When the last screw is taken out of a truck's front hood, the hood must not drop on the mechanic's feet. It weighs about 8 kg and leans forward. Two small catches under its top, one near each side, should hold it on the upright panel behind until someone lifts it off, by no more than about 12 mm.

From the panel's upper edge and rear face:
- Panel: steel, 3.4 mm thick.
- Hood top: 1.5 mm steel sheet, underside 1.5 mm above the edge. It reaches 22 mm behind the panel.
- Next thing below: the mast's top plate, 26 mm under the edge.

The hood goes back on by feel, with the panel's edge out of sight. Indoor use. We need 600 a year.

A tooth that drops behind the panel's edge does this without a moving part. The pull is small, since two teeth share an 8 kg hood, so a flat piece of 3 mm DC01 will do. It is laser-cut complete, and being plain steel like the sheet above it, it can be welded on.

It is 10 mm high. With the hood's top 1.5 mm above the edge, 8.5 mm hangs behind the panel: enough to hold, and still within the 12 mm lift.

The front edge stands 0.5 mm behind the panel, so the hood sits without rattling far and the tooth still goes in. A 3 mm bevel at its lower front corner guides it over the edge when nobody can see it.

The root along the hood is 18 mm long, for the weld, and ends 3.5 mm inside the hood's rear edge. The back slopes up from the tip to the root.

The model, in build123d:

```python
"""Hood hook."""

from functools import cache
from build123d import *

HEAVY_T = 3.04
HOOK = (18, 10)


def profile(*corners, mode=Mode.ADD):
    """Adds a polygon to the open sketch; a third number rounds that corner."""
    face = Face(Wire.make_polygon([corner[:2] for corner in corners]))
    for x, y, radius in (corner for corner in corners if len(corner) > 2):
        face = face.fillet_2d(radius, [face.vertices().sort_by_distance((x, y, 0))[0]])
    add(face, mode=mode)


@cache
def make_hood_hook():
    """Welded under the hood's top, it drops behind the panel's upper edge: unscrewed, the hood stays until it is lifted.
    The origin is on the hood's underside, 0.5 behind the panel's rear face and 1.5 above its edge; x runs rearward and y up."""
    long, high = HOOK
    with BuildPart() as part:
        with BuildSketch():
            profile((0, 0), (0, 3 - high), (3, -high), (long / 2, -high), (long, -3), (long, 0))
        extrude(amount=HEAVY_T)
    return part.part


result = make_hood_hook()
```
